Two voice speakers sit behind a robot's chest panel, and visitors' fingers must stay out. The panel has a recess for a cover, 1.5 mm deep.

With z from the floor and x from the middle, the recess's lower edge runs almost level from z 943.7 in the middle to 944.7 at x ±58, climbs to z 968.7 at ±77, and runs almost level again to the panel's sides at about ±87. Its upper end is the panel's top, about z 1,006. The panel's face is gently curved: at the axis it lies 132.5 mm ahead of the datum at z 931, and 140.5 mm at z 1,006. At x ±80 it lies about 22 mm further back.

In the recess's floor are two sound openings, 50 mm wide and 40 mm high with corners of 10 mm radius, centred on (±29, 974). Allow for a fingertip pressing with 20 N. The part should look like one dark band, without screws. Yearly need: 800.

Sound wants open area and fingers want narrow gaps, so the band has level slots 1.5 mm high, every 4 mm. There are 53 of them, in five fields, with upright bridges 3 mm wide between the fields. Their draft narrows them to about 1.4 mm at the back, so over each speaker opening about 630 of 1,900 mm² is open, or 33%. The slots run on past the openings, which makes the whole band look alike.

A fingertip spans about three bars. Each is 2.5 mm high and 2.35 mm thick. The bridge over an opening has nothing behind it, so a bar spans the opening's whole 50 mm: 6.7 N × 50 / 8 / 2.3 mm³ = 18 MPa, with its ends held by the tape. Were they free to turn, it would be 36 MPa, still under the 40 MPa or so at which ABS yields.

So many slots come cheapest straight from an injection mould. It opens forward, and the slots have 0.7° of draft. Black ABS needs no paint, which would clog them. The back follows the recess's curved floor with 0.15 mm for adhesive tape, so no screws show, and the front stands 1 mm proud of the panel. The lower edge keeps 0.3 mm from the recess's.

The model, in FreeCAD:

```python
"""Grille."""

import FreeCAD as App
import Part
from FreeCAD import Vector
from math import acos, cos, hypot, pi, radians, sin, tan

SEAM = 0.5
BOND = 0.15
DRAFT = 1.2
FAR = 450  # clear of every cover
BODY = [
    (290, 0, 242, -271, 265, 10, 2.60, 24),
    (302, 0, 234, -263, 256, 10, 2.60, 21),
    (322, 0, 219, -245, 238, 10, 2.55, 16),
    (356, 0, 197, -218, 207, 10, 2.50, 7),
    (392, 0, 179, -195, 182, 8, 2.47, 2),
    (464, 0, 153, -165, 148, 6, 2.45, 0),
    (536, 0, 134, -145, 125, 4, 2.42, 0),
    (608, 0, 121, -131, 108, 2, 2.42, 0),
    (680, 0, 114, -123, 99, 2, 2.42, 0),
    (750, 0, 114, -120, 100, 2, 2.38, 0),
    (850, 0.04, 125, -126, 109, 6, 2.28, 0),
    (950, 0.14, 139, -135, 120, 10, 2.20, 0),
    (1040, 0.24, 153, -143, 130, 12, 2.15, 0),
]
WAIST_Z = 660
CHEST = [(56, 737), (75, 740, 17), (84, 850, 600), (88.5, 1000)]  # x, z of its edge
CHEST_SUNK = 2.5
GRILLE = [(0, 944), (58, 945, 16), (77, 969, 10), (95, 970), (95, 1040), (0, 1040)]


def both(half):
    """An outline from its +x half."""
    return [*half, *((-p[0], *p[1:]) for p in reversed(half) if p[0])]


def oblong(w, h, r, u=0, v=0):
    return [(u + a * w / 2, v + b * h / 2, r) for a, b in ((-1, -1), (1, -1), (1, 1), (-1, 1))]


def corners(points, y=0):
    """The corners of an outline with the ways to their neighbours, and their radii."""
    spots = [Vector(p[0], y, p[1]) for p in points]
    for k, p in enumerate(points):
        back = (spots[k - 1] - spots[k]).normalize()
        on = (spots[(k + 1) % len(spots)] - spots[k]).normalize()
        if back.dot(on) > -0.999999:
            yield spots[k], back, on, p[2] if len(p) > 2 else 0


def grown(points, by):
    """The outline moved outward."""
    out = []
    for at, back, on, r in corners(points):
        moved = at - (back + on) * (by / back.cross(on).y)
        out.append((moved.x, moved.z, r))
    return out


def rim(points, y):
    """A closed wire through (x, z) or (x, z, radius)."""
    turns, edges = [], []
    for at, back, on, r in corners(points, y):
        half = acos(back.dot(on)) / 2
        middle = at + (back + on).normalize() * (r / sin(half) - r)
        turns.append((at + back * (r / tan(half)), middle, at + on * (r / tan(half)), r))
    for (start, middle, end, r), following in zip(turns, [*turns[1:], turns[0]]):
        if r:
            edges.append(Part.Arc(start, middle, end).toShape())
        if (following[0] - end).Length > 1e-6:
            edges.append(Part.LineSegment(end, following[0]).toShape())
    return Part.Wire(edges)


def tapered(y, points, low, high, angle):
    """A drafted prism: the outline holds at y, and shrinks toward the front."""
    return Part.makeLoft([rim(grown(points, -h * tan(radians(angle))), y - h) for h in (low, high)], True, True)


def girth(z, rise, half, front, rear, widest, full, flats, count=16):
    """A section round the body: a front and a rear curve, which lean in from the widest line by the draft."""
    edges = []
    for reach, way in ((front - widest, 1), (rear - widest, -1)):
        lean, points = tan(radians(DRAFT)) * abs(reach), []
        for k in range(count + 1):
            c, s = cos(pi * k / count), sin(pi * k / count) * (0 < k < count)
            r = (abs(c) ** full + s**full) ** (-1 / full)
            off = abs(90 - 180 * k / count)
            r *= 1 - (way > 0 and 9 < off < 63) * flats / 260 * sin(pi * ((off - 9) / 54 % 1) ** 0.75) ** 2
            y = widest + reach * r * s
            points.append(Vector(way * r * c * (half - lean * r * s), y, z + rise * y))
        ways = [Vector(-way * lean, end * reach, end * reach * rise) * (pi / count) for end in (1, -1)]
        curve = Part.BSplineCurve()
        curve.interpolate(
            Points=points,
            InitialTangent=ways[0],
            FinalTangent=ways[1],
            Parameters=[float(k) for k in range(count + 1)],
        )
        edges.append(curve.toShape())
    return Part.Wire(edges)


def row_at(rows, z):
    """The row at that height, on smooth curves through the given ones."""
    k = max(min(sum(r[0] <= z for r in rows) - 1, len(rows) - 2), 0)
    rate = lambda i: [(b - a) / (rows[i + 1][0] - rows[i][0]) for a, b in zip(rows[i], rows[i + 1])]
    slope = lambda i: [2 * p * q / (p + q) if p * q > 0 else 0 for p, q in zip(rate(max(i - 1, 0)), rate(min(i, len(rows) - 2)))]
    h = rows[k + 1][0] - rows[k][0]
    t = (z - rows[k][0]) / h
    return [(1 + 2 * t) * (1 - t) ** 2 * a + t * (1 - t) ** 2 * h * p + t * t * (3 - 2 * t) * b + t * t * (t - 1) * h * q for a, b, p, q in zip(rows[k], rows[k + 1], slope(k), slope(k + 1))]


def steps(low, high, count):
    return [low + (high - low) * k / (count - 1) for k in range(count)]


def body_row(z, inset):
    """The body's row, that far under its surface."""
    row, above = row_at(BODY, z), row_at(BODY, z + 1)
    half, front, rear = (inset * hypot(1, above[i] - row[i]) for i in (2, 3, 4))
    return (*row[:2], row[2] - half, row[3] + front, row[4] - rear, *row[5:])


def flank(inset):
    """The robot's trunk, that far under its surface, and run on past the shoulder."""
    sections = [girth(*body_row(z, inset)) for z in steps(WAIST_Z + 20, BODY[-1][0] + 20, 8)]
    return Part.makeLoft(sections, True, False, False, 8)


def front_y(x, z):
    """Where the body's front lies."""
    y = BODY[-1][3]
    for _ in range(4):
        _, _, half, front, _, widest, full, _ = body_row(z - row_at(BODY, z)[1] * y, 0)
        y = widest + (front - widest) * (1 - (abs(x) / (half - (widest - y) * tan(radians(DRAFT)))) ** full) ** (1 / full)
    return y


def moved_in(line, by=SEAM):
    return [(p[0] - by, *p[1:]) for p in line]


def under_crease(by):
    z, rise = BODY[-1][:2]
    outline = [(-200, 600), (200, 600), (200, z + by + 200 * rise), (-200, z + by - 200 * rise), (-200, 600)]
    wire = Part.makePolygon([Vector(-FAR, v, w) for v, w in outline])
    return Part.Face(wire).extrude(Vector(2 * FAR, 0, 0))


def chest_zone():
    edge = [(0, CHEST[0][1]), *moved_in(CHEST), (CHEST[-1][0] - SEAM, 1040), (0, 1040)]
    return tapered(-88, both(edge), -48, 112, 0.7).common(under_crease(-0.3))


fields = [(0, 36, 952), *((s * x, wide, foot) for s in (1, -1) for x, wide, foot in ((37.5, 33, 952), (69.5, 25, 976)))]  # x, wide, lowest slot
slots = [tapered(front_y(x, z), oblong(wide, 1.5, 0, x, z), -22, 12, -0.7) for x, wide, foot in fields for z in range(foot, 1001, 4)]

outline = Part.Face(rim(both(GRILLE), -30)).extrude(Vector(0, -180, 0))
skin = flank(CHEST_SUNK - 1).common(chest_zone().common(outline))
shell = skin.cut(flank(CHEST_SUNK + 1.5 - BOND))
grille = shell.cut(slots)

result = grille
Part.show(result)
```
